Flat-belt idler pulleys on a woodworking machine each need a fixed axle that stands out from a steel rail, 600 a year. The rail's face is 40 mm high with a T-slot 10 along its middle; measured from that face, the pulley's two bearings (15 mm bore, 32 mm outside, 9 mm wide) fill the space from 15 to 47 mm with a 14 mm spacer between their inner rings, and an M8 x 65 screw with a 3 mm cap in front must clamp everything to a nut in the slot. The belt pulls with up to 500 N at 31 mm from the face, and the axle must be movable along the slot when the screw is slack.

One screw has to clamp axle, bearings and spacer together, so I turn a hollow stub from C45 with an 8.5 mm bore. It needs no thread of its own.

The foot is 28 mm across, within the 40 mm rail and well over the slot. Belt pull tips it with 500 x 31 = 15.5 N m, which needs 1.1 kN of clamping at a 14 mm radius; an M8 screw gives several times that.

A 20 mm shoulder, 1 mm long, touches only the bearing's inner ring and keeps the wider foot off the outer ring. The 15 mm seat ends at 46.5 mm, half a millimetre short of the outer bearing's face, so the cap presses on the ring and not on the axle. Beside the shoulder the bending stress is about 27 N/mm² (500 x 16 over the hollow section). All of it is turned off the bar, then blackened.

The model, in OpenSCAD:

```openscad
// Idler axle.

$fn = 96;

RAIL_Y = [227, 415];
BEAM_Y = RAIL_Y[0];
BEAM_TUBE = [80, 100];
BELT_Y = 323;
PULLEY_WIDTH = 32;
IDLER_FACE = BEAM_Y + BEAM_TUBE[0] / 2 + 25;
eps = 0.01;

module drill(d, depth) {
    translate([0, 0, -eps])
        cylinder(d = d, h = depth + eps);
}

// A body of revolution about z through [diameter, z], closed along the axis.
module turned(profile) {
    rotate_extrude()
        polygon([
            [0, profile[0][1]],
            for (p = profile) [p[0] / 2, p[1]],
            [0, profile[len(profile) - 1][1]]
        ]);
}

module axle(collar, edge = 0.5) {
    seat = BELT_Y - PULLEY_WIDTH / 2 - IDLER_FACE;
    end = seat + PULLEY_WIDTH - 0.5;
    shaft = 15;  // shaft seats 6002

    difference() {
        turned([
            [collar - 2 * edge, 0],
            [collar, edge],
            [collar, seat - 1],
            [20, seat - 1],
            [20, seat],
            [shaft, seat],
            [shaft, end - edge],
            [shaft - 2 * edge, end]
        ]);
        drill(8.5, seat + PULLEY_WIDTH);
    }
}

axle(28);
```
